- Two of these hold up a small steel shelf on the side of a machine column.
- The shelf is 4 mm sheet, 380 mm long, and stands 130 mm out from the column's flat, upright wall.
- Its outer edge is folded down 40 mm, measured from the top face, with an inside bend radius of 5 mm.
- Assume 50 kg laid on the shelf, shared by both supports.
- Below the shelf the wall is free for 250 mm.
- 120 a year; indoors, painted.

Each support carries about 245 N. Even at the shelf's outer edge that is only 32 N m, so thin plate is enough: 6 mm S235, laser-cut and welded to wall and shelf.

The top edge is 126 mm deep and fills the space between the wall and the inside of the folded rim. The outer edge ends level with the rim's lower edge. An 8 mm corner cut clears the sheet's 5 mm bend radius.

From there the plate slopes back to the wall and ends 205 mm below the shelf's top. The long upright weld keeps the pull at its upper end low. The lower tip is left 12 mm wide, because a sharp point would burn away in welding.

The model, in build123d:

```python
"""Shelf gusset."""

from build123d import *

SHELF_W = 130
SHELF_RIM = 40
SHELF_T = 4
SHELF_DROP = 205
SHELF_GUSSET_T = 6


def outline(points, plane=Plane.XY):
    """A closed sketch through corners (x, y) or (x, y, fillet radius)."""
    with BuildSketch(plane) as sketch:
        Polygon(*[p[:2] for p in points], align=None)
        for x, y, radius in [p for p in points if len(p) == 3]:
            fillet(sketch.vertices().sort_by_distance((x, y, 0))[0], radius)
    return sketch.sketch


w = SHELF_W - SHELF_T
with BuildPart() as gusset:
    extrude(outline([(0, -SHELF_T), (0, -SHELF_DROP), (12, -SHELF_DROP), (w, -SHELF_RIM), (w, -12), (w - 8, -SHELF_T)]), SHELF_GUSSET_T)

result = gusset.part
```
